- Outermost tube of a telescopic rod, fixed in a handle; the next tube slides in it.
- Datum: its lower end. Sizes in mm.
- Handle: three cradles for a 17.2 tube, at heights 5.7, 57.7 and 108.7. They can carry a key for a groove 1.8 deep. The lowest, 1.2 thick, must hold the tube lengthwise; its edges can be bevelled to suit.
- Next tube: 15.6 across, with a groove 1.8 deep, 0.6 bottom radius and flanks 21 degrees from its centre plane. It may not turn.
- That tube has three 16.5 beads: the lowest must be stopped when the rod is closed, the highest at full length. Between the lower two sits a sprung friction ring, 12 long, that needs a plain 16.7 bore.
- A flange passes above at 126.4.
- Load: 2.5 N m of bending. The inner tube presses with about 115 N at the mouth, and as much the other way 22 mm below it.
- Damp air, sweaty hands.
- The shop can't draw tube to size.
- 200,000 a year.

The cradles and the ring's bore leave 0.25 mm for the wall, so the tube is stainless 304 strip, roll-formed and seam-welded. As a plain ring it has a section modulus of 56 mm³, and 2.5 N m gives about 45 MPa.

One groove does two jobs. Outside it takes the cradles' key, and inside it is a rib that runs in the next tube's groove with 0.04 mm at each flank. The mouth is necked to 15.7 mm, which guides the 15.6 mm tube and stops its highest bead. The lower end is rolled in to 15.3 mm and catches the lowest bead when the rod is closed; that is done after the inner tube is in. Two beads 0.45 mm high straddle the lowest cradle. Their feet are 0.6 mm apart, so the cradle's edges need a 0.3 mm bevel at 45 degrees. Inside, the beads leave two grooves in the bore, between 4 and 7.4 mm up; the friction ring bridges them, as it reaches from 2 to 14 mm when the rod is closed. The length of 124.7 mm stays 1.7 mm under the flange. Rolling alone may not hold the bore closely enough for an even drag, so samples must be gauged.

The part in FreeCAD (millimetres):

```python
"""Tube A."""

import math
import FreeCAD as App
import Part
from FreeCAD import Vector

TUBE_D = 17.2
TUBE_WALL = 0.25
GROOVE_DEPTH, GROOVE_R, GROOVE_FLANK, SHOULDER_R = 1.8, 0.6, 21, 0.6  # the flanks of two tubes run 0.04 apart
NECK, NECK_LAND = 0.5, 1  # each mouth is swaged on a mandrel, 0.05 clear of the tube inside
BEAD, BEAD_CREST = 0.45, 0.6
CURL, CURL_LAND = 0.7, 0.3  # each tail is rolled in after fitting, and the next one lands in its cone
ROD_TAIL = 38.3
ROD_TOP = 163
SQUARING = math.tan(math.radians(22.5))  # how far a 45 degree step shifts along the tube for each mm of wall
TUBE_LENGTH = ROD_TOP - ROD_TAIL
RIB_T = 1.2
RIB_Z = 44  # the handle's lowest cradle; like ROD_TAIL and ROD_TOP, counted from the handle's zero, while the tube is drawn from its own lower end


def sin(a):
    return math.sin(math.radians(a))


def cos(a):
    return math.cos(math.radians(a))


def grooved(d, z, inset=0, neck=0):
    """A tube's outline at height z, or what lies inset inside it; neck draws the round part in, but not the groove."""
    bottom = d / 2 - GROOVE_DEPTH + GROOVE_R
    turn = GROOVE_FLANK - math.degrees(math.asin((bottom * sin(GROOVE_FLANK) - GROOVE_R - SHOULDER_R) / (d / 2 - neck - SHOULDER_R)))
    r = d / 2 - neck - inset
    out = Vector(sin(turn), -cos(turn), 0)
    flank = Vector(-cos(GROOVE_FLANK), -sin(GROOVE_FLANK), 0)
    shoulder = out * (d / 2 - neck - SHOULDER_R)
    right = [
        out * r,
        shoulder + (out + flank).normalize() * (SHOULDER_R - inset),
        shoulder + flank * (SHOULDER_R - inset),
        Vector(0, -bottom, 0) - flank * (GROOVE_R + inset),
    ]
    left = [Vector(-p.x, p.y, z) for p in right]
    right = [Vector(p.x, p.y, z) for p in right]
    curves = [
        Part.Arc(left[0], Vector(0, r, z), right[0]),
        Part.Arc(right[0], right[1], right[2]),
        Part.LineSegment(right[2], right[3]),
        Part.Arc(right[3], Vector(0, -bottom + GROOVE_R + inset, z), left[3]),
        Part.LineSegment(left[3], left[2]),
        Part.Arc(left[2], left[1], left[0]),
    ]
    return Part.Wire([c.toShape() for c in curves])


def flattened(face):
    """A flat face of a loft as a true plane, so that the flanks join up; any other face as it is."""
    if face.findPlane() is None:
        return face
    flat = Part.Face(face.OuterWire)
    u, _, v, _ = face.ParameterRange
    if flat.normalAt(0, 0).dot(face.normalAt(u, v)) < 0:
        flat.reverse()
    return flat


def stepped(d, inset, length, steps, start=0):
    """That outline as a bar whose round part steps at 45 degrees; steps: (height, how far out). Their radii are left off"""
    rows = [(0, start)]
    for z, out in steps:
        rise = out - rows[-1][1]
        z += math.copysign(inset * SQUARING, rise)
        rows += [(z, rows[-1][1]), (z + abs(rise), out)]
    rows.append((length, rows[-1][1]))
    bar = Part.makeLoft([grooved(d, z, inset, -out) for z, out in rows], True, True)
    return Part.Solid(Part.Shell([flattened(f) for f in bar.Faces]))


def tube_form(inset):
    """The tube as a solid bar: rolled-in tail, beads and neck. It has a bead each side of the handle's lowest cradle"""
    span = 2 * BEAD + BEAD_CREST
    cradle = RIB_Z - ROD_TAIL
    steps = [(CURL_LAND, 0)]
    for z in (cradle - RIB_T / 4 - span, cradle + RIB_T / 4):
        steps += [(z, BEAD), (z + BEAD + BEAD_CREST, 0)]
    steps.append((TUBE_LENGTH - NECK_LAND - NECK, -NECK))
    return stepped(TUBE_D, inset, TUBE_LENGTH, steps, -CURL)


result = tube_form(0).cut(tube_form(TUBE_WALL)).removeSplitter()
Part.show(result)
```
